Control cabinet of a mobile palletizer: we need the back and both ends. The front sheet, which holds the door, and the roof are one folded piece by others.

Heights are from the base flange; sideways is from the mid-plane, plus toward the back.

- Outside 795 long and 360 deep. The 2 mm front sheet takes up the first 2 mm of depth. Roof underside at 978; the fold between front and roof has a 2 mm inside radius.
- Console end: two signal towers, M4 at ±103, heights 790 and 945, leads at ±103, height 815; Ø70 cable way at +110, height 120.
- Other end: air unit, M4 at +43 and +77, height 680, Ø16 port at +60, height 650; cable chain, M4 at -60 and -20, height 524.
- The back carries about 7 kg of electrical gear.
- Warm air must leave near the top. Forklift knocks are likely.
- 300 a year.

Three walls could be three sheets, but that puts two long welds on the corners that get knocked. One 2 mm DC01 sheet folded into a U gives plain bent corners instead and keeps the ends square to the back while the rest is welded on.

The U is 795 mm long and 978 mm high. Its ends are 358 mm deep, so the 2 mm front sheet brings the cabinet to 360. Small notches at the upper front corners clear the fold between front and roof; without them the wall would foul its inside radius.

All openings are cut by laser in the flat, so they cost no extra set-up. Thirty slots, 21 x 4.5 mm, let warm air out high on the end away from the console. They give about 2,700 mm² in total, and each is narrow enough to keep fingers out. The wall is welded to its neighbours and powder-coated.

The model, in CadQuery:

```python
"""Cabinet wall."""

import math
import cadquery as cq

CLEAR = {3: 3.4, 4: 4.5, 5: 5.5, 6: 6.6, 8: 9, 10: 11, 12: 13.5}
PAD_T = 8
SOLE_T = 4
TUBE_Z0 = SOLE_T + PAD_T
TUBE_H = 150
DECK_T = 5
DECK_Z = TUBE_Z0 + TUBE_H + DECK_T
CHAIN_Y = -40
CHAIN_WALL_Z = 680
SHEET, BEND_R = 2, 2
HALF_W, CABINET_X0, CABINET_X1, ROOF_Z = 180, -405, 390, 1150
FLANGE_T = 3
WALL_Z = DECK_Z + FLANGE_T
TOWER_Y = 103
TOWER_Z = 935
DUCT_SPOT, DUCT_D = (110, 290), 70  # cable way between console and cabinet
AIR_SPOT = (60, 820)  # air unit on the end wall


def holes(spots, d, x):
    """Cutters for holes at (y, z) through the end wall that starts at x."""
    return cq.Workplane("YZ", origin=(x, 0, 0)).pushPoints(spots).circle(d / 2).extrude(SHEET)


CHAIN_SPOTS = [(CHAIN_Y - 20, 14), (CHAIN_Y + 20, 14)]
TOWER_SPOTS = [(side * TOWER_Y, TOWER_Z + z) for side in (-1, 1) for z in (25, 180)]
AIR_SCREWS = [(AIR_SPOT[0] + y, AIR_SPOT[1] + 30) for y in (-17, 17)]


def make_cabinet_wall():
    """The back and both ends, in one U. z is counted from the floor: the top of the base flange, the brief's zero height, lies at z = 170.
    y is sideways from the mid-plane, and the console is at the -x end."""
    near, far = CABINET_X0, CABINET_X1 - SHEET
    length, width, height = CABINET_X1 - CABINET_X0, 2 * HALF_W - SHEET, ROOF_Z - SHEET - WALL_Z
    inside = (
        cq.Workplane(origin=(CABINET_X0 + SHEET, SHEET - HALF_W, WALL_Z))
        .box(length - 2 * SHEET, width - SHEET, height, centered=False)
        .edges("|Z and >Y")
        .fillet(BEND_R)
    )
    wall = (
        cq.Workplane(origin=(CABINET_X0, SHEET - HALF_W, WALL_Z))
        .box(length, width, height, centered=False)
        .edges("|Z and >Y")
        .fillet(BEND_R + SHEET)
        .cut(inside)
    )
    # clears the fold between front and roof
    wall = wall.faces("<Y").edges(">Z").chamfer(BEND_R * math.sqrt(2))
    vents = (  # warm air leaves here
        cq.Workplane("YZ", origin=(far, 0, 1040))
        .rarray(35, 17, 6, 5)
        .slot2D(21, 4.5)
        .extrude(SHEET)
    )
    return (
        wall.cut(holes(TOWER_SPOTS, CLEAR[4], near))
        .cut(holes([(side * TOWER_Y, TOWER_Z + 50) for side in (-1, 1)], 12, near))  # the towers' leads
        .cut(holes([DUCT_SPOT], DUCT_D, near))
        .cut(holes(AIR_SCREWS, CLEAR[4], far))
        .cut(holes([AIR_SPOT], 16, far))
        .cut(holes([(y, CHAIN_WALL_Z + z) for y, z in CHAIN_SPOTS], CLEAR[4], far))
        .cut(vents)
    )


result = make_cabinet_wall()
```
